Three cross pins hold the drive module's sprung arm and its shock absorbers. Each pin has a head at one end and needs a retainer at the other, so that it can't creep back through its plates. I want one retainer for all three.

The pins are 20 mm (one) and 18 mm (two), with a 1 mm chamfer and an M8 tapped hole in the end. The end stands 0.3 mm proud of the plate. The plate's bore has the pin's nominal size and a 0.5 mm lead-in. An M8 button-head screw with a spring washer of 14.8 mm outside goes on top. The plate's rounded end has a radius of 19 mm at the tightest pin, and the retainer shouldn't stand past it.

The pins are pressed into their first plate, so the end force is small. The screw must not pull the plates together. Expect damp floors and dust. We need 600 a year.

The retainer has to reach past the largest bore but seat on the pin alone. A plain disc does both. At 27 mm outside it overlaps the 20 mm bore, 21 mm over its lead-in, by 3 mm all round, and it stays inside the 19 mm nose radius.

Because the pin stands 0.3 mm proud, the screw clamps the disc to the pin's end and leaves that gap to the plate. The spring washer's 14.8 mm lies within the flat of even the 18 mm pin, about 16 mm across, so the clamp force goes straight through and doesn't bend the disc.

It is 3 mm thick, with an 8.5 mm bore for the M8 screw and 0.3 mm chamfers. C45 bar is turned and parted off, which needs no tool of its own, and zinc plating resists the damp.

CAD program (FreeCAD, mm):

```python
"""Pin washer."""

import FreeCAD as App
import Part
from FreeCAD import Vector

PIN_WASHER_D = 27
PIN_WASHER_T = 3


def sleeve(bore, outside, start, end, edge):
    """The half section of a sleeve in the XZ plane, its corners chamfered."""
    inner, outer = bore / 2, outside / 2
    points = [
        Vector(inner + edge, 0, start),
        Vector(outer - edge, 0, start),
        Vector(outer, 0, start + edge),
        Vector(outer, 0, end - edge),
        Vector(outer - edge, 0, end),
        Vector(inner + edge, 0, end),
        Vector(inner, 0, end - edge),
        Vector(inner, 0, start + edge),
    ]
    return Part.Face(Part.makePolygon(points + points[:1]))


profile = sleeve(8.5, PIN_WASHER_D, 0, PIN_WASHER_T, 0.3)

result = profile.revolve(Vector(0, 0, 0), Vector(0, 0, 1), 360)
Part.show(result)
```
